Suction under this skirt holds a pool cleaner to floors and walls while it creeps along. The datum is the floor under the foot's axis.

- It turns freely on the foot, in a groove 97 mm across from z = 8.7 to 14.3.
- It is fitted by hand over a tread 113 mm wide and 118 mm long below that groove. Above the groove the foot is 102 mm across, with two side pads that reach 62 mm from the axis.
- Dirt up to 6 mm must get from above and around it to slots 8.7 mm high in the tread.
- Hold of about 15 N, spread over its area. It must ride over steps and follow the curve between floor and wall.
- It lies flat in a carton 450 mm square.
- Sun, chlorine, vinyl liners.
- Make 20,000 a year.

The carton allows 450 mm, so the fins reach 400 mm and the sheet 324 mm. Over that sheet 15 N is only 0.18 kPa. It is one injection moulding in TPU, soft enough to bend over steps and to fit by hand.

The centre ring is 5 mm thick, which leaves 0.6 mm of play in the groove, and its 97.8 mm bore clears the groove by 0.4 mm a side. Going over the tread all at once would stretch it 19% (365 against 307 mm round), so it goes on part by part. The mould feeds it all round the bore, so no weld line crosses the stretched ring; the gate is then cut out in a jig.

The 2.5 mm sheet is a shallow cone, 9 mm high inside and down to the floor at its edge. Twenty-one 11 mm holes let dirt through. The outer seven have only 3 mm of room between sheet and floor, so 6 mm dirt must go in by the fourteen nearer the foot, which have 6.2 and 8 mm. Fifty-six fins, 30 mm high and thinning from 3.2 mm at the floor to 2.6 mm at the top, curve up at the tips to climb obstacles. Fourteen hollow ribs stiffen the sheet.

The model, in build123d:

```python
"""Disc."""

import math
from build123d import *

LEAD = 0.6
CORE_DRAFT = 0.55
TREAD_LIP_D = 113
HEEL = 5  # the tread reaches so much further toward the hose, under the head's dry weight
SECTORS = 7
DISC_BORE, DISC_RING_D, DISC_RING_Z, DISC_RING_T = 97.8, 116, 9, 5
DISC_FLAT_D = TREAD_LIP_D + 2 * HEEL  # the level part of its underside, which turns over the tread
DISC_D, DISC_T = 324, 2.5
SCALLOP_R, SCALLOP_DEEP, SCALLOP_ANGLE = 26, 5, 7.5
COMB_FINS, COMB_PITCH = 7, 3.6
FIN_T, FIN_EDGE_R, FIN_H = 3.4, 1.0, 30
FIN_UNDER = [(159, 0.7), (184, 7.5), (200, 26)]  # an arc through three (radius, z)
FIN_OVER = [(195, 29), (166, 13.8), (151, 12), (143, 2.8)]  # the ends of the tangent arcs that follow it
HOLE_D, INNER_HOLE_R, COMB_HOLE_R, HOOD_HOLE_R = 11, 73, 93, 128
HOOD_R, HOOD_T = 9.5, 3.6
DART_FROM, DART_PEAK, DART_TO = 68, 98, 156
DART_W, DART_H, DART_ANGLE = 24, 6.5, 12
DART_LEVELS = [(0, 1), (0.7, 0.42), (1, 0.08)]  # its leaf-shaped sections, as shares of its height and of its size


def half_section(*corners, datum=0):
    """The sketch to revolve about Z, from (diameter, height) corners; the height datum becomes z = 0."""
    with BuildSketch(Plane.XZ) as section:
        Polygon(*((d / 2, z - datum) for d, z in corners), align=None)
    return section.sketch


def disc_under(r):
    """Height of the disc's underside, a shallow cone."""
    return DISC_RING_Z * min(1, (DISC_D / 2 - r) / ((DISC_D - DISC_FLAT_D) / 2))


def on_disc(r, angle, lift):
    """A place on the cone, lift above its underside, with X pointing outward along it."""
    return Rot(0, 0, angle) * Pos(r, 0, disc_under(r) + lift) * Rot(0, math.degrees(math.atan2(DISC_RING_Z, (DISC_D - DISC_FLAT_D) / 2)), 0)


def sector_angles(*offsets):
    return [k * 360 / SECTORS + offset for k in range(SECTORS) for offset in offsets]


def fin():
    with BuildPart() as blade:
        with BuildSketch(Plane.XZ):
            with BuildLine():
                arc = ThreePointArc(*FIN_UNDER)
                for corner in FIN_OVER:
                    arc = TangentArc(arc @ 1, corner, tangent=arc % 1)
                Line(arc @ 1, FIN_UNDER[0])
            make_face()
        extrude(amount=FIN_T / 2, both=True)
        fillet(blade.edges().filter_by(GeomType.CIRCLE), FIN_EDGE_R)
        with BuildSketch():
            Rectangle(2 * DISC_D, FIN_T - 0.2)
        extrude(amount=FIN_H + 1, taper=CORE_DRAFT, mode=Mode.INTERSECT)
    return blade.part


def darts(lift):
    """The raised, hollow ribs on both sides of each single fin."""
    with BuildPart() as dart:
        for height, size in DART_LEVELS:
            with BuildSketch(Plane.XY.offset(height * DART_H)):
                with BuildLine():
                    Bezier(*((size * along_it, size * across) for along_it, across in ((DART_FROM - DART_PEAK, 0), (-8, DART_W), (DART_TO - DART_PEAK, 0))))
                    mirror(about=Plane.XZ)
                make_face()
        loft()
    return [dart.part.moved(on_disc(DART_PEAK, angle, lift)) for angle in sector_angles(-DART_ANGLE, DART_ANGLE)]


comb = [180 / SECTORS + (k - (COMB_FINS - 1) / 2) * COMB_PITCH for k in range(COMB_FINS)]
ramp, ring_top = DISC_RING_D + 16, DISC_RING_Z + DISC_RING_T
with BuildPart() as hood:
    with BuildSketch(Plane.YZ):
        with Locations((HOOD_R, 0)):
            Circle(HOOD_T / 2)
    revolve(axis=Axis.Z, revolution_arc=180)
with BuildPart() as disc:
    revolve(half_section((DISC_BORE + 2 * LEAD, DISC_RING_Z), (DISC_FLAT_D, DISC_RING_Z), (DISC_D, 0), (DISC_D, DISC_T),
                         (ramp, disc_under(ramp / 2) + DISC_T), (DISC_RING_D, ring_top), (DISC_BORE + 2 * LEAD, ring_top),
                         (DISC_BORE, ring_top - LEAD), (DISC_BORE, DISC_RING_Z + LEAD)), Axis.Z)
    with BuildSketch():
        for way in (-1, 1):
            with PolarLocations(DISC_D / 2 + SCALLOP_R - SCALLOP_DEEP, SECTORS, way * SCALLOP_ANGLE):
                Circle(SCALLOP_R)
        for r, start in ((INNER_HOLE_R, 0), (HOOD_HOLE_R, 0), (COMB_HOLE_R, 180 / SECTORS)):
            with PolarLocations(r, SECTORS, start):
                Circle(HOLE_D / 2)
    extrude(amount=ring_top, mode=Mode.SUBTRACT)
    add(darts(DISC_T / 2))
    add(darts(-DISC_T / 2), mode=Mode.SUBTRACT)
    add([hood.part.moved(on_disc(HOOD_HOLE_R, angle, DISC_T + 0.2)) for angle in sector_angles(0)])
    with Locations(*(Rot(0, 0, angle) for angle in sector_angles(0, *comb))):
        add(fin())

result = disc.part
```
